Under three grinding wheels, 36 L/min of coolant washes broken ferrite and abrasive sludge, which cakes when it dries, down to a spout. Design the front strip of this floor, inside a stainless trough. Measured from the spout's axis (x to the right, y to the rear), with z = 0 at the surface of the sump, the trough's front wall is at y = -83 and its left wall at x = -727; the spout, 76 mm outside and 72 mm inside, stands below. A rail bed is lowered in later, and its foot reaches forward to y = 48. A rear floor sheet then lies on this strip from y = 36 backward and ends at x = 786; it is level for 50 mm on each side of the spout and rises at 19° beyond. 40 are needed a year.

The strip must shed sludge, seal against the rear sheet and let the bed pass. It is 2 mm stainless 304, laser-cut and folded: it stays wet, and it is welded into a stainless trough.

- **Fall:** two bends give the 19° of the rear sheet. Wet fragments should slide from about 17°, an estimate still to be tested.
- **Rear edge:** at y = 45 it leaves 3 mm beside the bed's foot, and gives the rear sheet a lap of 9 mm for sealant.
- **Hole:** 72 mm, the same as the spout's bore, so no ledge is left on which sludge could cake.
- **Level part:** 100 mm long, which leaves 12 mm on each side of the 76 mm spout, so its weld runs on flat sheet.
- **One piece:** the strip is about 1.6 m long when flat, and has no seam across the flow.

CAD program (build123d, mm):

```python
"""Trough slope.

The constants count from the machine's datum, and the solid from the trough's origin:
there the spout's axis stands at x = 729, y = -140, and the sump's surface lies at z = 65.
"""

import math
from build123d import *

SHEET = 2
DECK = 415
SUMP_X, SUMP_Z, SUMP_W, SLOPE = -480, 480, 100, 19  # wet fragments should slide from about 17 degrees, still to be tested; the wheels' coolant flushes the sludge down
SLOPE_X = (-1206.3, 306)
SLOPE_EDGE = -95
SPOUT_AT = (SUMP_X, -140)
TROUGH_X = (-1209, 1506)
TROUGH_Y = (-225, 100)
DRAIN_D = 76
TROUGH_AT = (TROUGH_X[0], 0, DECK)
ADD, CUT = Mode.ADD, Mode.SUBTRACT
RIGHT = (1, 0, 0)
REAR = (0, 1, 0)
UP = (0, 0, 1)
CENTRE = [(0, 0)]


def ends(span):
    return sorted(span) if isinstance(span, (tuple, list)) else (-span / 2, span / 2)


def about(middle, width):
    return middle - width / 2, middle + width / 2


def across(axis, level):
    """The plane across an axis at that level, and the way of the axis."""
    return {"x": (Plane.YZ.offset(level), RIGHT), "y": (Plane.XZ.offset(-level), REAR), "z": (Plane.XY.offset(level), UP)}[axis]


def datum(origin):
    """Lets a piece that stands at origin be sized from the machine's datum."""
    return Locations(-Vector(origin))


def outline(corners):
    """A sketch through corners (u, v) or (u, v, radius)."""
    with BuildSketch(mode=Mode.PRIVATE) as sketch:
        with BuildLine():
            Polyline([c[:2] for c in corners], close=True)
        make_face()
        for u, v, radius in (c for c in corners if len(c) == 3 and c[2]):
            fillet(sketch.vertices().sort_by_distance((u, v, 0))[0], radius)
    return sketch.sketch


def pull(sketch, axis, span, mode=ADD):
    low, high = ends(span)
    plane, way = across(axis, low)
    add(extrude(plane * sketch, high - low, dir=way, mode=Mode.PRIVATE), mode=mode)


def prism(axis, corners, span, mode=ADD):
    pull(outline(corners), axis, span, mode)


def rounds(axis, d, span, at=CENTRE, mode=ADD):
    with BuildSketch(mode=Mode.PRIVATE) as sketch, Locations(*at):
        Circle(d / 2)
    pull(sketch.sketch, axis, span, mode)


def holes(axis, d, span, at=CENTRE):
    rounds(axis, d, span, at, CUT)


def folded(axis, line, t, span, inside=None, mode=ADD):
    """Sheet of thickness t on the left of line, bent at its corners; the inside radius is t, unless one is given."""
    points, inside = [Vector(*p) for p in line], inside or t
    ways = [(b - a).normalized() for a, b in zip(points, points[1:])]
    near, far = [], []
    for p, before, after in zip(points, ways[:1] + ways, ways + ways[-1:]):
        turn = before.cross(after).Z
        q = p + Vector(UP).cross(before + after) * (t / (1 + before.dot(after)))
        radii = (0, 0) if abs(turn) < 1e-6 else (inside + t, inside) if turn > 0 else (inside, inside + t)
        near.append((p.X, p.Y, radii[0]))
        far.append((q.X, q.Y, radii[1]))
    prism(axis, near + far[::-1], span, mode)


def slope_z(x):
    return SUMP_Z + max(0, abs(x - SUMP_X) - SUMP_W / 2) * math.tan(math.radians(SLOPE))


def slope_line(span, drop=0):
    """The sloping floor from left to right."""
    return [(x, slope_z(x) - drop) for x in (span[0], *about(SUMP_X, SUMP_W), span[1])]


with BuildPart() as part, datum(TROUGH_AT):
    folded("y", slope_line(SLOPE_X)[::-1], SHEET, (TROUGH_Y[0] + SHEET, SLOPE_EDGE))
    holes("z", DRAIN_D - 4, (SUMP_Z - SHEET, SUMP_Z), [SPOUT_AT])

result = part.part
```
